- Job: carries the battery of a warehouse robot on four posts. Datum: the battery's centre, x along its length.
- Battery: 22 kg, 480 x 196 mm, flat underneath. Its feet are 3 mm thick and reach x = ±266, with M6 x 10 screws from above at (±254, ±55).
- Posts: M6 threads in their tops, at (±130, -68) and (±62, 84). All four lie under the battery, which is slid in after the posts are fastened.
- Room: cables rise at x = ±275. A swinging axle beam moves 10 mm below the posts' tops.
- Weight counts, as the robot has a limit.
- 200 a year.

The battery is stiff and lies flat, so the tray only has to join its feet to the posts. A flat plate does it, with no bent edge to hit the beam below. I take 6 mm aluminium 6061-T6, laser-cut, 536 x 196 mm with 12 mm corners. That covers the battery's feet and stays 7 mm off the cables.

The thickness comes from the threads: the battery's screws reach 7 mm past the feet and need a full 6 mm of aluminium to hold in. The ends overhang the posts at x = ±130 by 138 mm and those at x = ±62 by 206 mm. Even if the feet carried all the battery's weight, the 54 N at each screw, 192 mm out from the inner posts, would cause only about 33 MPa in a strip of 53 x 6 mm, and the plate yields at about 240 MPa.

The post screws end up under the battery, so they are countersunk flush; otherwise it would stand on their heads and couldn't slide in.

Three windows, 110 x 90 mm, take out about half a kilogram. They leave 53 mm strips along both edges, where the posts and the battery's screws are. Bare aluminium needs no finish here.

The part in CadQuery (millimetres):

```python
"""Battery tray."""

import cadquery as cq

CLEARANCE = {3: 3.4, 4: 4.5, 5: 5.5, 6: 6.6, 8: 9, 10: 11}  # ISO 273 medium
TRAY_T = 6
TRAY_POSTS = [(-130, 270), (130, 270), (-62, 422), (62, 422)]
BATTERY, BATTERY_Y, BATTERY_EARS = (480, 196, 110), 338, [(x, y) for x in (-254, 254) for y in (-55, 55)]


def through(body, points, d):
    """Holes along z, right through the piece that is being built."""
    return body.faces(">Z").workplane(origin=(0, 0, 0)).pushPoints(points).hole(d)


def countersunk(body, points, d):
    """For ISO 10642 screws."""
    top = body.faces(">Z").workplane(origin=(0, 0, 0))
    return top.pushPoints(points).cskHole(CLEARANCE[d], 2 * 1.12 * d, 90)


windows = (
    cq.Workplane("XY")
    .rarray(140, 1, 3, 1)
    .rect(110, 90)
    .extrude(TRAY_T)
    .edges("|Z")
    .fillet(15)
)

tray = (
    cq.Workplane("XY")
    .rect(BATTERY[0] + 56, BATTERY[1])
    .extrude(TRAY_T)
    .edges("|Z")
    .fillet(12)
    .cut(windows)
)
tray = through(tray, BATTERY_EARS, 6)
tray = countersunk(tray, [(x, y - BATTERY_Y) for x, y in TRAY_POSTS], 6)

result = tray
```
